This ring seals the ball of a small water valve, one on each side, so 400,000 are needed a year. It sits in a pocket 15.5 mm across and 2 mm deep, whose floor is 8.3 mm from the centre of a polished 17 mm ball. The waterway through it is 9 mm. The ball has a drive slot, so when shut its surface is whole only within 6.1 mm of the flow axis. The ring has to seal at almost no pressure and also at 14 bar, when the ball leans on it with up to 140 N. It must let the ball turn by hand, in water up to 70 °C, and stay in its pocket during assembly.

PTFE slides easily on a polished ball and stands hot water, but it is stiff when squeezed between solid faces, and a small depth error would then clamp the ball. So the ring acts as a spring. It stands on a heel outside 14.4 mm diameter, and its back is hollowed toward the bore, 0.4 mm deep there.

The face is a 35° cone, which meets the ball at 8.5 × sin 35° = 4.9 mm radius. Drawn free, it stands 0.15 mm too close to the ball, so assembly bends the lip back and gives the low-pressure seal. The face ends at 5.6 mm radius, 0.5 mm inside the slot.

The outside is 15.6 mm, a light press in the pocket. The ring is turned from rod, back first; the face is then cut with the heel against a stop, which sets the lip's height.

The part in CadQuery (millimetres):

```python
"""Seat. Drawn free: fitted, the ball bends its lip toward the pocket's floor."""

import cadquery as cq
from math import cos, radians, tan

BORE = 9  # the clear waterway
EDGE = 0.3
BALL_D = 17
POCKET_D, POCKET_X, POCKET_RIM = 15.5, 8.3, 6.3
SEAT_D, SEAT_T = POCKET_D + 0.1, POCKET_X - POCKET_RIM
HEEL_D, LIP_ROOM, SEAT_CONE = 14.4, 0.4, 35  # a seat stands on its heel; the hollow back lets its lip spring
LIP_FLEX = 0.15  # by which the ball bends each lip back once the valve is assembled
CONE_Z = POCKET_X + LIP_FLEX - BALL_D / 2 / cos(radians(SEAT_CONE))  # apex of the free seat's face, from its heel
FACE_R, LIP_Z = (SEAT_T - CONE_Z) / tan(radians(SEAT_CONE)), CONE_Z + BORE / 2 * tan(radians(SEAT_CONE))

r = SEAT_D / 2

result = (
    cq.Workplane("XZ")
    .polyline([
        (BORE / 2, LIP_ROOM),
        (HEEL_D / 2, 0),
        (r - EDGE, 0),
        (r, EDGE),
        (r, SEAT_T),
        (FACE_R, SEAT_T),
        (BORE / 2, LIP_Z),
    ])
    .close()
    .revolve(360, (0, 0, 0), (0, 1, 0))
)
```
